A motor brake's magnet needs a body that holds a coil of 46 x 84 x 22 mm and draws a steel plate over a 0.3 to 0.6 mm gap against 380 N, which takes about 0.85 mWb. At 50 mm from the motor's axis, in degrees counter-clockwise from a lead tube seen from the back, it houses six 8 mm springs (40 and every 60), slides on three M5 studs (80, 200, 320), where 10 mm springs press it back against nuts, and clears three 5 mm pins (60, 180, 300) reaching 2.8 mm in, or 4.8 mm once the lining has worn by 2 mm; the 6 mm tube enters by 1 mm at 49 mm, two M5 studs pass at 16.5 mm (150, 330), and the back holds a 24 x 7 mm seal on a 14 mm shaft. There a 24 mm wide heel presses 26 mm off-axis (240) with 0.85 kN; a 112.8 mm rubber band keeps out dust. Make 5,000 yearly.

Flux must run up an inner pole, across a floor and back through an outer pole, so the body is an iron pot with a ring groove. Ductile iron carries flux better than grey iron. Sand casting forms the groove, whose walls lean by 0.6 mm over 24 mm to leave the sand.

- **Groove:** From 22 to 43 mm radius at its floor, it leaves at least 1 mm for resin on either side of the coil.
- **Floor:** It is 6 mm thick. Flux density there is 0.85 mWb / (2 pi x 22 x 6 mm2) = 1.0 T. The heel, 4 mm from the inner pole, bends it with about 850 x 4 / (24 x 6² / 6) = 24 MPa.
- **Outer pole:** At 57 mm radius it stretches the band. Spring pockets of 8.5 x 18 mm keep 2.75 mm of iron outside them.
- **Holes:** Those for the pins are 7 mm deep, so the body can move up as the lining wears. A slot leads the wires from groove to tube.

CAD program (OpenSCAD, mm):

```openscad
// Coil body.

$fn = 192;

LEAD_IN = 0.6;
BRAKE_R = 57;
LEVER_ANGLE = 60;
BRAKE_STUD_R = 50;
LEAD_R = 49;
LEAD_D = 7;
PULL_R = 16.5;
PLATE_BORE = 23;
BODY_L = 30;
GROOVE = [22, 43, 24];  // inner radius, outer radius, depth
SPRING_R = 50;
POCKET_D = 8.5;
POCKET_L = 18;
BRAKE_SEAL = [14, 24, 7];  // bore, outside, length
GUIDE_D = 5;
GUIDE_ROOM = 7;
eps = 0.01;

function around(radius, count, start = 0) =
    [for (k = [0 : count - 1]) let (a = start + 360 * k / count) [radius * cos(a), radius * sin(a)]];

STUD_START = LEVER_ANGLE + 20;  // one stud nearly opposite the heel, so that the springs on the other two keep the coil body from tipping
BRAKE_STUDS = around(BRAKE_STUD_R, 3, STUD_START);
GUIDE_PINS = around(BRAKE_STUD_R, 3, STUD_START - 20);
BRAKE_SPRINGS = around(SPRING_R, 6, STUD_START + 20);
PULL_STUDS = around(PULL_R, 2, LEVER_ANGLE + 90);

// (radius, z) of the seat for the shaft seal, from the back of the coil body.
function seal_seat() =
    let (r = BRAKE_SEAL[1] / 2, floor_z = BODY_L - BRAKE_SEAL[2] - 1)
    [[r + LEAD_IN / 2, BODY_L], [r, BODY_L - 1], [r, floor_z], [PLATE_BORE / 2, floor_z]];

// A plain hole up from z = 0, ending in the drill's point.
module drilled_blind(d, depth) {
    rotate_extrude()
        polygon([[0, -eps], [d / 2, -eps], [d / 2, depth], [0, depth + d / 2 * tan(20)]]);
}

// Tapered groove, open at z = 0, with rounded corners at its floor.
module coil_groove() {
    r0 = GROOVE[0];
    r1 = GROOVE[1];
    deep = GROOVE[2];
    corner = 1;
    over = 2 * corner;  // the walls run on past the open face
    flare = 0.6 * (deep + over) / deep;
    rotate_extrude()
        offset(r = corner) offset(delta = -corner)
            polygon([[r0 - flare, -over], [r1 + flare, -over], [r1, deep], [r0, deep]]);
}

module through_holes(places, d) {
    for (p = places)
        translate([p[0], p[1], -eps])
            cylinder(d = d, h = BODY_L + 2 * eps);
}

difference() {
    rotate_extrude()
        polygon(concat([[PLATE_BORE / 2, 0], [BRAKE_R, 0], [BRAKE_R, BODY_L]], seal_seat()));

    for (p = GUIDE_PINS)
        translate(p) drilled_blind(GUIDE_D + 1, GUIDE_ROOM);

    coil_groove();

    for (p = BRAKE_SPRINGS)
        translate([p[0], p[1], -eps])
            cylinder(d = POCKET_D, h = POCKET_L + eps);

    through_holes(BRAKE_STUDS, 5.3);
    through_holes(PULL_STUDS, 5.6);

    // way out for the leads
    hull()
        for (x = [LEAD_R - 10, LEAD_R])
            translate([x, 0, -eps])
                cylinder(d = LEAD_D, h = 8 + eps);
}
```
